Needed: a piece that holds the eyes and nose of a soft toy from behind the plush, for good.
- Each has a stem 4.4 mm across, reaching 10 mm behind its face. The stem has grooves of 3.6 mm at 0.8 mm pitch, with square shoulders toward the face and slopes toward the tip.
- The shoulders lie 5.85, 6.65, 7.45 and 8.25 mm behind the face.
- Plush 0.6 mm thick, with a 4.4 mm hole, is clamped between face and washer; it should then catch on the second shoulder.
- It goes on by a straight push and must not come off under 70 N.
- The plush must not pull over it.
- Three a toy make 900,000 a year.

The piece has to spring open over each ridge and then hold, so it is moulded in PA6, which is tough enough to flex without cracking. A disc 12 mm across and 2 thick spreads the pull over the plush, far beyond the 4.4 mm hole.

Behind it stand four fingers, 4 mm long, parted by 1 mm slots. Disc and fingers put the hooks 6 mm behind the front face, so with 0.6 mm of plush they drop in at the second shoulder, 6.65 mm back. The bore clears the stem down to the tips, where it closes to 3.64 mm. Each finger opens by about 0.4 mm as a ridge passes.

The hooks bear on roughly 3.3 mm² of shoulder: 70 / 3.3 = 21 MPa. The funnel-shaped bore guides the stem in, and an injection mould forms it with a plain pin.

CAD program (FreeCAD, mm):

```python
"""Lock washer."""

import FreeCAD as App
import Part
from FreeCAD import Vector

STEM_D = 4.4
GROOVE_D = 3.6
RIDGE_PITCH = 0.8
WASHER_D, WASHER_T, FINGER_L, FINGER_SLOT = 12, 2, 4, 1


def washer_bore():
    """It clears the ridges, but for a hook at each finger's tip."""
    tips = -WASHER_T - FINGER_L
    profile = Part.makePolygon([
        Vector(0, 0, 0),
        Vector(STEM_D / 2 + 0.2, 0, 0),
        Vector(STEM_D / 2 + 0.03, 0, tips + RIDGE_PITCH - 0.2),
        Vector(GROOVE_D / 2 + 0.02, 0, tips),
        Vector(0, 0, tips),
        Vector(0, 0, 0),
    ])
    return Part.Face(profile).revolve(Vector(0, 0, 0), Vector(0, 0, 1), 360)


washer = Part.makeCylinder(WASHER_D / 2, WASHER_T, Vector(0, 0, -WASHER_T))

tips = -WASHER_T - FINGER_L
fingers = Part.makeCone(STEM_D / 2 + 0.85, STEM_D / 2 + 1.2, FINGER_L, Vector(0, 0, tips))  # four fingers spring over the ridges
fingers = fingers.cut(Part.makeBox(WASHER_D, FINGER_SLOT, FINGER_L, Vector(-WASHER_D / 2, -FINGER_SLOT / 2, tips)))
fingers = fingers.cut(Part.makeBox(FINGER_SLOT, WASHER_D, FINGER_L, Vector(-FINGER_SLOT / 2, -WASHER_D / 2, tips)))

washer = washer.fuse(fingers).removeSplitter()
washer = washer.cut(washer_bore()).removeSplitter()

result = washer
Part.show(result)
```
